- Joins a robot's lifting deck to four ball screws and four guide posts. 1,000 a year.
- Datum: the centre of the four screws; x across, y rearward.
- Ball screws at (±100, ±221): 20 mm, with 14 mm flats facing sideways that must be kept from turning. On each top sit spherical washers, 12 mm across and 4 high. A 6 mm shoulder screw with a 10 mm head, 2.5 high, ties it down. Up to 3 kN each, thrust only.
- Guide posts at (±100, −96) and (±100, 54): flat tops, M8 screws from above.
- Deck: lies on top, held by M6 screws at the centre and at (±121, ±100) and (±121, ±218).
- Height free between deck and turning nuts: 19 mm. Deck ribs stand 139 either side.
- The robot has a weight limit, and a screwdriver must reach down at the rear edge, to the rear shell's screws at (±35, 241).

Weight counts and the loads are modest, so it is 15 mm aluminium plate, laser-cut, then drilled and milled. That leaves 4 mm over the nuts. It is 270 × 486 mm, with two large windows; a bar between them carries the centre screw.

Each ball screw enters a pocket milled 7.5 deep from below, 15 wide and 30 long. Its sides hold the flats with 0.5 mm of play each side, so the screw can't turn but isn't pushed sideways. The washers bear on the pocket's roof.

The shoulder screw's head is sunk 3.8 mm from above, so 3.7 mm of roof remain. The thrust shears it at 3,000 / (π × 12 × 3.7) = 22 MPa.

Post screws are counterbored 8.5 deep, so the deck lies flat. Their 9 mm holes let each post be bolted where its bush holds it. The rear edge is cut back 10 mm for the screwdriver.

The model, in CadQuery:

```python
"""Carrier. The centre of the four screws lies at y = 21; heights count from the ground with the deck down, so the underside is at z = 235."""

import cadquery as cq

CLEAR = {3: 3.4, 4: 4.5, 5: 5.5, 6: 6.6, 8: 9, 10: 11}
DECK_TOP = 255
DECK_T = 5
LIFT_Y = 21
DECK_BOLTS = [(0, LIFT_Y)] + [(x, LIFT_Y + y) for x in (-121, 121) for y in (-218, -100, 100, 218)]
SCREW_X = 100
SCREW_YS = (-200, 242)
SCREW_FLATS = 14
SCREWS_AT = [(SCREW_X, SCREW_YS[0]), (SCREW_X, SCREW_YS[1]), (-SCREW_X, SCREW_YS[1]), (-SCREW_X, SCREW_YS[0])]
POSTS_AT = [(x, y) for x in (100, -100) for y in (-75, 75)]
CARRIER_T, CARRIER_X, CARRIER_Y = 15, 135, (-222, 264)
POCKET, POST_SINK, BALL_SEAT, RETAINER, SCREW_PLAY = 7.5, (15, 8.5), (12, 4), (7.5, 8), 0.5  # spherical washers DIN 6319 M6; hole and shoulder of the retaining screws
CARRIER_Z = DECK_TOP - DECK_T - CARRIER_T


def both_sides(points):
    """A half outline and its mirror image in x."""
    return [*points, *[(-x, y) for x, y in reversed(points)]]


def opening(size, y, r):
    """A block with round corners, as thick as the carrier."""
    return (
        cq.Workplane("XY", origin=(0, y, CARRIER_Z))
        .box(*size, CARRIER_T, centered=(True, True, False))
        .edges("|Z")
        .fillet(r)
    )


CARRIER_TOP, SCREW_POCKET, SCREW_TOP = CARRIER_Z + CARRIER_T, (30, SCREW_FLATS + 2 * SCREW_PLAY), CARRIER_Z + POCKET - BALL_SEAT[1]
RETAINER_SINK = (13, CARRIER_TOP - SCREW_TOP - RETAINER[1] + 0.3)


def make_carrier():
    """Backs the deck and joins the four posts. It rests on the ball screws by spherical washers and with play, so that they carry thrust only."""
    (front, rear), rail = CARRIER_Y, 80
    underside = cq.Workplane("XY", origin=(0, 0, CARRIER_Z))
    carrier = (
        underside
        .polyline(both_sides([(CARRIER_X, front), (CARRIER_X, rear - 18), (CARRIER_X - 18, rear)]))
        .close()
        .extrude(CARRIER_T)
        .edges("|Z and (not <Y)")
        .fillet(8)
        .edges("|Z and <Y")
        .fillet(12)
    )
    for start, end in ((front + 44, LIFT_Y - 18), (LIFT_Y + 18, rear - 44)):
        carrier = carrier.cut(opening((2 * rail, end - start), (start + end) / 2, 24))
    carrier = carrier.cut(opening((110, 40), rear + 10, 10))  # lets a driver down to the rear shell's screws

    # flats keep the screws from turning
    pockets = (
        cq.Workplane("XY", origin=(0, 0, CARRIER_Z))
        .pushPoints(SCREWS_AT)
        .slot2D(*SCREW_POCKET, angle=90)
        .extrude(POCKET)
    )
    carrier = carrier.cut(pockets)

    for points, hole, (d, depth) in ((SCREWS_AT, RETAINER[0], RETAINER_SINK), (POSTS_AT, CLEAR[8], POST_SINK)):
        carrier = (
            carrier.faces(">Z")
            .workplane(origin=(0, 0, CARRIER_TOP))
            .pushPoints(points)
            .cboreHole(hole, d, depth)
        )
    return carrier.faces(">Z").workplane(origin=(0, 0, CARRIER_TOP)).pushPoints(DECK_BOLTS).hole(6)


result = make_carrier()
```
